Two of these parts, 69 mm apart between their middles, hold the pivot hub at the foot of a palletizing robot's arm on its horizontal carriage. Measured from the hub's axis, the carriage's steel plate lies 70 mm below; it runs 105 mm forward, but to the rear it is cut away from 56 mm on. The steel hub is 90 mm in diameter. On the outer side a moving link passes 11.5 mm from each part's middle plane. The hub brings 14 kN fore and aft and 11 kN downward, shared by the pair, and a twist of 1.5 kN m about the vertical when the robot swings. Two per robot make 200 a year.

The twist is the hard load. Over 69 mm it becomes a push and pull of 21.7 kN, and with half of the 14 kN one lug sees 28.7 kN, 70 mm above its foot. That is 2.0 kN m.

I therefore make the foot nearly as long as the plate allows: 90 mm forward and 49 mm back, which stops 7 mm short of the cut-out. With 15 mm S235 the section modulus is 15 x 139² / 6 = 48,300 mm³ and the stress about 42 MPa, plus 5 for the weight, which acts 20 mm off the foot's middle. The link allows no more than 23 mm of thickness; 15 mm leaves it 4 mm of air.

The shape is flat, so it is laser-cut and welded to hub and carriage. The head is a 57 mm radius round a 90.4 mm hole. That leaves a rim of nearly 12 mm for the weld round the hub, and straight flanks run from it to the foot.

CAD program (build123d, mm):

```python
"""Reach lug. The origin lies on the hub's axis; +X points down to the carriage's plate, +Y to the rear."""

import math
from build123d import *

def polar(r, degrees, at=(0, 0)):
    return (at[0] + r * math.cos(math.radians(degrees)), at[1] + r * math.sin(math.radians(degrees)))


def heading(a, b):
    return math.degrees(math.atan2(b[1] - a[1], b[0] - a[0]))


LUG_T = 15
LUG_R = 57
STAND = 70
REACH_BAY = (56, 100)
HUB_D = 90
HUB_PLAY = 0.4
toward = STAND
low = -90
high = REACH_BAY[0] - 7

reach = lambda y: heading((0, 0), (toward, y)) + math.copysign(math.degrees(math.acos(LUG_R / math.hypot(toward, y))), y)
with BuildPart() as plate:
    with BuildSketch():
        Circle(LUG_R)
        Polygon(polar(LUG_R, reach(low)), (toward, low), (toward, high), polar(LUG_R, reach(high)), align=None)
        Circle((HUB_D + HUB_PLAY) / 2, mode=Mode.SUBTRACT)
    extrude(amount=LUG_T)

result = plate.part
```
